In this citrus juicer the jug stands on the motor base, and a turning spindle passes up through it. Heights are from the table, radii from the spindle, in mm.
- Hold at least 700 ml, visible and marked, below a strainer basket at height 105. The basket's centre opening has 21.4 radius.
- The strainer rests on the rim, a plane 139 high at the axis that falls 5.5 degrees to the spout. Its 17 wide key and a pulp lever reach into the handle's top.
- The base is a cone, 73.5 high at the axis, falling 1 in 2 to a shoulder at 38.5, then a band of 73.3 radius.
- Its neck has two opposite lugs: 9 wide, 18.3 radius, underside at 69. Two sprung noses in line with them reach 74.85 radius, from 20.5 up.
- A spindle cap of 14.5 radius must pass.
- Resist 1.6 N m of twist, and carry the base.
- Hot water, citrus juice; 200,000 a year.

Juice must be seen, so the jug is clear SAN, moulded with 2.2 mm walls. Its floor follows the base's cone 0.4 mm above it. A tube round the spindle rises to 134 mm, 5 mm above the spout's lip, so an overfull jug spills outward and not onto the base.

Inside the tube two ledges reach in to 15 mm radius. They clear the spindle's cap by 0.5 mm and turn under the neck's lugs, each up to a stop. Two cams in the skirt, at 73.6 mm radius, ride over the sprung noses and click behind them. The hold against 1.6 N m is to be tested wet.

The handle is 22 mm wide. Solid, it would sink, so it is a channel open at the back for a separate closing piece, with a pocket above for key and lever. Four engraved marks, 12.3 mm apart, show steps of 200 ml; the top one lies at 99.9 mm, under the basket.

The model, in CadQuery:

```python
"""Jug."""

import cadquery as cq
from math import radians, sin, tan

WALL = 2
DRAFT, PLAY = 0.6, 0.3
PLATE_R = 82.5
SHOULDER_R = 73
SHOULDER_Z = 38.5
APEX_Z = 73.5
PITCH = 0.5
NECK_TOP = 79
LUG_W = 9
LUG_Z = 69
PAWL_LEAN = 0.9
PAWL_R = 74.85
JUG_WALL, CONE_GAP = 2.2, 0.4
SKIRT_R, SKIRT_Z, WAIST_R, WAIST_Z, FLARE = 77, 19.5, 75, 39.5, 3.6
RIM_Z, RIM_SLOPE = 139, 5.5
TUBE_R, BORE_R, LEDGE_R, LEDGE_Z = 21.2, 18.6, 15, 66.7
TUBE_TOP, STOP_W = 134, 3  # the tube ends 5 above the spout's lip, so that an overfull jug spills outward
CAM_R, CAM_HOLD, CAM_ENTRY = 73.6, 45, 18  # crest and flanks of the cams that pass the pawls
SPOUT_X, SPOUT_R, SPOUT_H, SPOUT_LEAN, SPOUT_V = -104.5, 4, 44, 33, 18
TICKS, TICK_Z, TICK_STEP, TICK_X, TICK_L, ENGRAVED = 4, 63, 12.3, -10, 11.5, 0.3  # 200 ml a step
HANDLE_W, HANDLE_EDGE = 22, 7
KNEE_X, KNEE_R, RAKE = 117, 19.5, 11.6
GRIP = [(76, 90), (80.5, 122.5, 5), (101.5, 124.8, 17), (119.3, 44, 19), (155, 36)]  # the fingers' side
WEB = 21.5
NOTCH_Z = 136
CATCHES = (WEB + WALL, 109.8)
CATCH_W = 6
CATCH_DEEP = 2.2
KNOB_TOP = 155.5


def slope(angle):
    return tan(radians(angle))


def jug_r(z):
    return WAIST_R + (z - WAIST_Z) * slope(FLARE)


KNEE = (KNEE_X, RIM_Z + KNEE_X * slope(RIM_SLOPE))
BACK = cq.Plane(origin=(KNEE[0], 0, KNEE[1]), xDir=(slope(RAKE), 0, -1), normal=(1, 0, slope(RAKE)))
CHANNEL = HANDLE_W / 2 - JUG_WALL


def outline(corners):
    """A polygon; a corner's third number is its radius."""
    shape = cq.Sketch().polygon([c[:2] for c in [*corners, corners[0]]])
    for corner in corners:
        if len(corner) > 2:
            shape = shape.vertices(cq.selectors.NearestToPointSelector(corner[:2])).fillet(corner[2]).reset()
    return shape


def turned(*corners):
    return cq.Workplane("XZ").placeSketch(outline(corners)).revolve(360, (0, 0, 0), (0, 1, 0))


def across(side, half):
    """A side view, drawn out to both sides."""
    return cq.Workplane("XZ", origin=(0, half, 0)).placeSketch(side).extrude(2 * half)


def slanted(side, origin, way):
    """A level outline at origin, drawn out obliquely."""
    face = side.faces().val().moved(cq.Location(origin))
    return cq.Workplane(obj=cq.Solid.extrudeLinear(face, cq.Vector(*way)))


def wedge(half, z):
    """Two drafted sides: 2 x half apart at height z, and wider above."""
    points = [(s * (half + h * slope(DRAFT)), z + h) for s, h in ((1, -50), (1, 50), (-1, 50), (-1, -50))]
    return cq.Workplane("YZ", origin=(-200, 0, 0)).polyline(points).close().extrude(400)


def rod(d, z0, z1):
    return cq.Workplane("XY", origin=(0, 0, z0)).circle(d / 2).extrude(z1 - z0)


def under_rim():
    """All that lies under the jug's rim and before the handle's back."""
    left, low = (-150, RIM_Z - 150 * slope(RIM_SLOPE)), (KNEE_X + (KNEE[1] + 20) * slope(RAKE), -20)
    return across(outline([left, (-150, -20), low, (*KNEE, KNEE_R)]), 130)


def grip(inset):
    """The handle's body with its rounded finger side, or the room behind a wall of inset."""
    side = outline([*GRIP, (170, 100), (160, 165), (60, 165), (60, GRIP[0][1])])
    if inset:
        side = cq.Sketch().face(side.wires().val().offset2D(-inset)[0])
    return (
        across(side, HANDLE_W / 2 - 0.9 * inset)
        .edges()
        .filter(lambda e: abs(e.Center().y) > 1 and GRIP[0][0] - 3 < e.Center().x < GRIP[-1][0] and e.Center().z < NOTCH_Z)
        .fillet(HANDLE_EDGE - inset)
    )


def spout(inset):
    """A round-nosed V that leans out from the wall, or the channel in it."""
    top, over = RIM_Z + SPOUT_X * slope(RIM_SLOPE), 6
    tip = SPOUT_X + SPOUT_R - (SPOUT_R - inset) / sin(radians(SPOUT_V))
    side = SPOUT_H * slope(SPOUT_V)
    high = SPOUT_H + over
    return slanted(
        outline([(tip, 0, SPOUT_R - inset), (tip + SPOUT_H, -side), (tip + SPOUT_H, side)]),
        (-over * slope(SPOUT_LEAN), 0, top + over),
        (high * slope(SPOUT_LEAN), 0, -high),
    )


def ridges(crest, y, foot, flanks, z, high, lean):
    """Two opposite upright ridges that lean inward: the jug's cams. The crest is 1 wide, about y."""
    runs = [0.5 + abs(foot - crest) / slope(flank) for flank in flanks]
    ridge = slanted(
        outline([(foot, y - runs[0]), (crest, y - 0.5), (crest, y + 0.5), (foot, y + runs[1])]),
        (0, 0, z),
        (-high * slope(lean), 0, high),
    )
    return ridge.union(ridge.rotate((0, 0, 0), (0, 0, 1), 180))


def jug_floor(r, rise=0):
    """Height of the underside of the jug's cone."""
    return APEX_Z + CONE_GAP + rise - PITCH * r


def down_back(s):
    """All that lies further than s down the handle's back."""
    return cq.Workplane(BACK).moveTo(s, 0).box(200, 200, 200, centered=(False, True, True))


def handle_rooms():
    """The pocket for the lever and the channel for the insert, with a web between."""
    root, far, low, high = jug_r(NOTCH_Z) + 0.5, KNEE_X + 20, NOTCH_Z - 20, KNOB_TOP
    side = outline([(WAIST_R, NOTCH_Z), (root, NOTCH_Z), (root + 0.4, low), (far, low), (far, high), (WAIST_R, high)])
    pocket = (
        grip(JUG_WALL)
        .intersect(wedge(CHANNEL + 0.1, KNEE[1]))
        .intersect(across(side, HANDLE_W))
        .cut(down_back(WEB))
    )
    channel = (
        grip(JUG_WALL)
        .intersect(wedge(CHANNEL, 0).val().moved(BACK.location))
        .intersect(down_back(WEB + WALL))
        .intersect(cq.Workplane("XY", origin=(root + 5, 0, 0)).box(200, 200, 400, centered=(False, True, True)))
    )
    return pocket, channel


def catch_windows():
    """Upright windows for the insert's barbs, in the web and under the handle's end, where the channel drains."""
    spots = [BACK.toWorldCoords((s, 0, 0.2 - CATCH_DEEP)) - cq.Vector(1.5, 0, 0) for s in CATCHES]
    return cq.Workplane("XY").pushPoints(spots).box(3, CATCH_W + 1, 7)


top, gutter, lean = RIM_Z + 12, SHOULDER_Z + WALL, (TUBE_TOP - LEDGE_Z) * slope(DRAFT)
rise = JUG_WALL + 0.1

behind = -1 - (PAWL_R - CAM_R) / slope(CAM_HOLD) - 0.05  # locked, each cam lies behind a pawl's nose
hollow = turned(
    (0, SKIRT_Z), (SKIRT_R - 1.8, SKIRT_Z), (SHOULDER_R + PLAY, SHOULDER_Z), ((jug_floor(0) - SHOULDER_Z) / PITCH, SHOULDER_Z),
    (BORE_R + 0.1, jug_floor(BORE_R + 0.1), 1), (BORE_R, LEDGE_Z), (0, LEDGE_Z),
).cut(ridges(CAM_R, behind, SKIRT_R - 1, (CAM_ENTRY, CAM_HOLD), SKIRT_Z, SHOULDER_Z - SKIRT_Z, PAWL_LEAN))

inside = turned(
    (0, LEDGE_Z), (BORE_R, LEDGE_Z), (BORE_R + lean, TUBE_TOP), (TUBE_R - lean, TUBE_TOP), (TUBE_R, jug_floor(TUBE_R, rise), 3),
    ((jug_floor(0, rise) - gutter) / PITCH, gutter), (jug_r(gutter) - JUG_WALL, gutter, 1),
    (jug_r(top + 9) - JUG_WALL, top + 9), (0, top + 9),
)

pocket, channel = handle_rooms()
jug = (
    turned((0, SKIRT_Z), (SKIRT_R, SKIRT_Z), (WAIST_R, WAIST_Z), (jug_r(top), top), (0, top))
    .union(spout(0))
    .union(grip(0))
    .intersect(under_rim())
    .cut(inside)
    .cut(hollow)
    .cut(spout(WALL))
    .cut(pocket)
    .cut(channel)
    .cut(catch_windows())
)

# a ramp leads it under the lug, as far as its stop
y, z = LUG_W / 2, LUG_Z - PLAY
ledge = (
    cq.Workplane("YZ")
    .polyline([(-y - STOP_W, LEDGE_Z), (y + STOP_W, LEDGE_Z), (y + STOP_W, LUG_Z + WALL), (y, LUG_Z + WALL), (y, z), (-y, z),
               (-y - STOP_W, z - 0.8)])
    .close()
    .extrude(TUBE_R)
    .intersect(rod(2 * BORE_R + 2, LEDGE_Z, NECK_TOP))
    .cut(rod(2 * LEDGE_R, LEDGE_Z, NECK_TOP))
)
jug = jug.union(ledge).union(ledge.rotate((0, 0, 0), (0, 0, 1), 180))

heights = [TICK_Z + k * TICK_STEP for k in range(TICKS)]
dots = cq.Workplane("XZ").pushPoints([(TICK_X, h) for h in heights]).circle(1.1).extrude(PLATE_R)
bars = cq.Workplane("XZ").pushPoints([(TICK_X + TICK_L / 2, h) for h in heights]).rect(TICK_L, 0.8).extrude(PLATE_R)
ticks = dots.union(bars).cut(
    turned((0, WAIST_Z), (WAIST_R - ENGRAVED, WAIST_Z), (jug_r(top) - ENGRAVED, top), (0, top))
)

result = jug.cut(ticks)
```
